- Two of these carry the cast cover over the motors at the back of a robot's elbow. The cover touches nothing else.
- Mounting plate: a flat face; an M8 screw from behind it reaches 14 mm into the pillar.
- Cover: the inside of its end wall lies 459 mm from that face; an M8 screw reaches 13.5 mm into the pillar.
- The two pillars stand 184 mm apart. Round each axis a space 45 mm across is free, between motors and cover.
- Load: the cover weighs about 10 kg. With the arm's acceleration, allow 100 N sideways at the far end of each pillar.
- Fitters take the cover off for every motor repair. Low weight helps.
- 800 a year.

A round bar with a thread in each end does the whole job: 6061-T6, sawn to 459 mm, both ends drilled and tapped in a jig. It needs no turning and no paint under the cover.

The diameter comes from the foot of the pillar. There 100 N × 459 mm makes 46 N·m. An M8 screw clamps with about 17 kN, so a face of 25 mm round a 9 mm hole begins to lift at 17 × (25² + 9²) / (8 × 25) = 60 N·m. A 20 mm bar would lift at 51, which leaves little in hand. The bending stress at 25 mm is only 30 N/mm², and the bar stays well inside the free 45 mm.

Both threads are M8 and 18 mm deep, more than either screw reaches. The ends are alike, so the pillar can't be fitted the wrong way round. Aluminium keeps each one near 0.6 kg.

The model, in CadQuery:

```python
"""Cover pillar."""

from math import radians, tan
import cadquery as cq

BODY_REAR = -120
MOTOR_PLATE_T = 20
COVER_FRONT, COVER_REAR, COVER_WALL, COVER_GAP = BODY_REAR - MOTOR_PLATE_T, -605, 8, 2
PITCH = {3: 0.5, 4: 0.7, 5: 0.8, 6: 1, 8: 1.25, 10: 1.5, 12: 1.75, 16: 2, 20: 2.5, 24: 3}

PILLAR_D = 25
PILLAR_LENGTH = COVER_GAP + COVER_FRONT - COVER_REAR - COVER_WALL


def drill_point(d):
    return d / 2 / tan(radians(59))


def threaded(size, depth):
    """Blind tapped holes, with the tap drill three pitches deeper."""
    core, floor = size - PITCH[size], depth + 3 * PITCH[size]
    return (
        cq.Workplane("XZ")
        .polyline([
            (0, 0),
            (size / 2, 0),
            (size / 2, -depth),
            (core / 2, -depth),
            (core / 2, -floor),
            (0, -floor - drill_point(core)),
        ])
        .close()
        .revolve(360, (0, 0), (0, 1))
    )


tapped_hole = threaded(8, 18)

result = (
    cq.Workplane("XY")
    .circle(PILLAR_D / 2)
    .extrude(PILLAR_LENGTH)
    .cut(tapped_hole.translate((0, 0, PILLAR_LENGTH)))
    .cut(tapped_hole.rotate((0, 0, 0), (1, 0, 0), 180))
)
```
